Spray heads of up to 68 kg are latched under a machine's arm and changed between jobs; this part is the face that they are drawn up against. From the middle of that face, x across and y along, the head brings O-rings of 17 × 2.5 mm at (0, ±115) for air and at (−15, −70) and (15, 70) for two water-based release agents, all at up to 5.5 bar. It also has 6 mm dowels, 9 mm high, at (−9, ±138). From above, a hose fitting with 9 mm of M16 × 1.5 thread feeds each ring. Two steel side plates, 5 mm thick, 290 mm wide and 100 mm apart inside, carry the part. Sixty a year.

Release agent runs through the ports and over the sealing face, and rust there would cut the O-rings, so I choose stainless plate. At 10 mm it holds the fittings' full 9 mm of thread.

The outline is 120 × 300 mm. The side plates are 110 mm over their outsides, which leaves a 5 mm ledge for each weld, and the dowels sit 12 mm from the ends. The blank is cut by laser from 12 mm plate, and the side plates are welded on. Only then is the face milled flat, down to 10 mm, and the holes finished, because welding pulls the plate.

Four M16 × 1.5 ports go right through; at 16 mm they stay inside the 17 mm rings. The dowel holes are 6.2 mm and countersunk to 10.2 mm on the underside, so that a heavy head finds its way in. Both lie on the same side of the centre line, so a head turned round won't seat.

The part in build123d (millimetres):

```python
"""Carrier foot. The two side plates are welded on top of it; its underside, z = 0, is the sealing face and is milled after welding."""

from build123d import *

PORT = 16
FOOT_T = 10
FOOT_SIZE = (120, 300)
FEEDS = [(0, -115), (-15, -70), (15, 70), (0, 115)]  # air, lubricant B, lubricant A, air
DOWELS, DOWEL_HOLE, DOWEL_LEAD = [(-9, -138), (-9, 138)], 6.2, 2  # both on one side, so that the head goes on one way round only
FLIP = Rot(180, 0, 0)


def holes(points, d):
    """Round holes in the sketch at hand."""
    with Locations([(p.real, p.imag) for p in points]):
        Circle(d / 2, mode=Mode.SUBTRACT)


with BuildPart() as foot:
    with BuildSketch():
        RectangleRounded(*FOOT_SIZE, 6)
        holes([complex(*p) for p in FEEDS], PORT)
    extrude(amount=FOOT_T)
    with Locations([Pos(*p) * FLIP for p in DOWELS]):
        CounterSinkHole(DOWEL_HOLE / 2, DOWEL_HOLE / 2 + DOWEL_LEAD, FOOT_T, 90)

result = foot.part
```
